A push-in port connects a vacuum tube to a suction cup. This seal keeps outside air from leaking in past the tube. Datum: the floor of its bore, z = 0.

- Bore 9.3 mm, with a 6.2 mm hole in the floor.
- A fixed ring with a 6.4 mm bore closes the space at z = 3.1. A moulding stub may hang up to 0.5 mm below it.
- The tube, 5.9 to 6.1 mm, comes down through the ring and stops 1.3 mm below the floor. It is pushed in and pulled out by hand, many times.
- Vacuum of -80 kPa below, open air above.
- 0 to 60 °C, traces of oil.
- 80,000 a year.

Oil and repeated rubbing point to nitrile, at 70 Shore A, compression moulded in one piece.

Two surfaces need sealing, and each gets its own feature. Outside, a rounded bead stands 0.2 mm proud of the 9.3 mm body and presses on the bore. Inside, a lip of 5.4 mm bore stretches by 0.25 mm a side on the thinnest tube. Vacuum doesn't press the lip on, so this stretch has to do the sealing.

The lip's entry slopes down from a 7.3 mm mouth, wider than the ring's 6.4 mm bore, so the tube's end cannot catch on the seal's top. Behind the lip runs a 0.35 mm groove. The thickest tube pushes the lip out by just that much, so its free end, 0.5 mm high, has room. Its root does get squeezed: the groove stops at z = 0.8, and above that the rubber is solid out to the bore. There, bead included, 2.07 mm of rubber is pressed into the 1.6 mm between tube and bore, a squeeze of 23%. Nitrile bears that, as it can swell into the open mouth and the space under the lip; the groove is taken up by the free end. The lip ends 0.3 mm above the floor.

The height of 2.5 mm leaves 0.6 mm under the ring, clear of the stub.

CAD program (FreeCAD, mm):

```python
"""Tube seal. A bead seals in the gland and a lip on the tube. Origin: middle of the heel."""

import FreeCAD as App
import Part
from FreeCAD import Vector

GLAND_D = 9.3
SEAL_H, BEAD_H, BEAD_W = 2.5, 0.2, 1.4
SEAL_MOUTH_D, SEAL_HEEL_D = 7.3, 7.7
SEAL_LIP_D, SEAL_LIP_W = 5.4, 0.8
SEAL_LIP_Z, SEAL_GROOVE = 0.3, 0.8

r, lip, heel = GLAND_D / 2, SEAL_LIP_D / 2, SEAL_HEEL_D / 2
below, above = Vector(r, 0, (SEAL_H - BEAD_W) / 2), Vector(r, 0, (SEAL_H + BEAD_W) / 2)

bead = Part.Arc(below, Vector(r + BEAD_H, 0, SEAL_H / 2), above).toShape()
outline = Part.makePolygon([
    above,
    Vector(r, 0, SEAL_H),
    Vector(SEAL_MOUTH_D / 2, 0, SEAL_H),
    Vector(lip, 0, SEAL_GROOVE),
    Vector(lip, 0, SEAL_LIP_Z),
    Vector(lip + SEAL_LIP_W, 0, SEAL_LIP_Z),
    Vector(lip + SEAL_LIP_W, 0, SEAL_GROOVE),
    Vector(heel, 0, SEAL_GROOVE),
    Vector(heel, 0, 0),
    Vector(r, 0, 0),
    below,
])
profile = Part.Face(Part.Wire([bead] + outline.Edges))
seal = profile.revolve(Vector(0, 0, 0), Vector(0, 0, 1), 360)

result = seal
Part.show(result)
```
